A model helicopter's main rotor is steadied by a thin bar that spins with it and carries a small wing at each end. Design that wing.

- Bar: 3 mm spring steel, threaded M3 for 23 mm at its end. A 1.5 mm thin nut locks the wing.
- The wing's inner end lies 182 mm from the rotor axis.
- Rotor speed: 1,600 rpm in flight, 2,000 rpm at most.
- Area: at least 28 cm².
- It works equally in both directions of pitch, up to 17°, and should put little twist into the bar.
- It often touches grass, and should survive that.
- The owner screws it on by hand and sets its angle.
- Both ends use the same piece; 4,000 a year.

Working equally both ways calls for a symmetric section. One piece would serve both ends with any section, as the second wing is just the first turned half round the rotor axis. A span of 80 mm and a chord of 42 mm, with rounded corners, give about 31 cm².

To keep twist out of the bar, its axis should lie near the quarter chord, where the lift acts. That is 10.5 mm behind the nose. I put the bar at 12 mm.

The section is only 4.2 mm thick, too thin for an M3 thread, so a 6.2 mm round boss runs in from the root and tapers away by 30 mm. The bar screws in for 18 mm.

The wing weighs about 13 g, with its centre near 220 mm. At 2,000 rpm it pulls 0.013 × 0.22 × 209² = 125 N, a light load over such a long thread.

Glass-filled nylon is stiff enough to hold the section and tough enough for grass. The mould parts along the chord and a slide forms the pilot hole, which is then tapped.

CAD program (CadQuery, mm):

```python
"""Paddle. The origin is on the bar's axis at the wing's inner end, 182 mm from the rotor axis; x runs outward, the nose is toward -y."""

import math
import cadquery as cq

PITCH = {2.5: 0.45, 3: 0.5, 4: 0.7, 5: 0.8, 7: 0.5}  # ISO threads; M7 is fine, the others coarse
PADDLE = (80, 42)
PADDLE_GRIP = 18


def spin(profile):
    """Revolves corners (x, r) about the bar's axis."""
    return cq.Workplane("XY").polyline(profile).close().revolve(360, (0, 0, 0), (1, 0, 0))


def tapped(d, length):
    """A tapped hole along the bar's axis, with its thread cut at size d."""
    r = round(d - PITCH[d], 2) / 2
    depth = round(length + 1.5 * PITCH[d] + 0.2, 1)
    return spin([(-1, 0), (-1, d / 2), (length, d / 2), (length, r), (depth, r), (depth + 0.6 * r, 0)])


def aerofoil(chord, thick, lead, edge=0.8):
    """A symmetric section in the YZ plane, its nose at y = -lead."""
    half = lambda t: 5 * thick * (0.2969 * t ** 0.5 - 0.126 * t - 0.3516 * t ** 2 + 0.2843 * t ** 3 - 0.1036 * t ** 4) + edge / 2 * t ** 2  # NACA 00xx
    points = [(chord * (k / 8) ** 2 - lead, math.copysign(half((k / 8) ** 2), k)) for k in range(-8, 9)]
    return cq.Workplane("YZ").spline(points, parameters=list(range(17))).close()


moulded = False

span, chord = PADDLE
outline = (
    cq.Workplane("XY")
    .polyline([(0.5, -13), (span - 0.5, -13), (span - 6, chord - 11), (8, chord - 11), (0.5, 5)])
    .close()
    .extrude(5, both=True)
    .edges("|Z")
    .edges(cq.selectors.BoxSelector((span - 7, -14, -6), (span, chord - 10, 6)))
    .fillet(8)
    .edges("|Z")
    .edges(cq.selectors.BoxSelector((0, 4, -6), (9, chord - 10, 6)))
    .fillet(6)
)

slope = math.atan2(3.1 - 1, 30 - 21)
leg = 6 * math.tan(slope / 2)
grip = (
    cq.Workplane("XY")
    .moveTo(0, 0)
    .lineTo(0, 3.1)
    .lineTo(21 - leg, 3.1)
    .tangentArcPoint((21 + leg * math.cos(slope), 3.1 - leg * math.sin(slope)), relative=False)
    .lineTo(30, 1)
    .lineTo(30, 0)
    .close()
    .revolve(360, (0, 0, 0), (1, 0, 0))
)

paddle = aerofoil(chord, 4.2, 12).extrude(span).intersect(outline).union(grip)
if moulded:
    paddle = paddle.cut(spin([(0, 0), (0, 1.2), (19.5, 1), (19.5, 0)]))
else:
    paddle = paddle.cut(tapped(3, PADDLE_GRIP + 1))

result = paddle
```
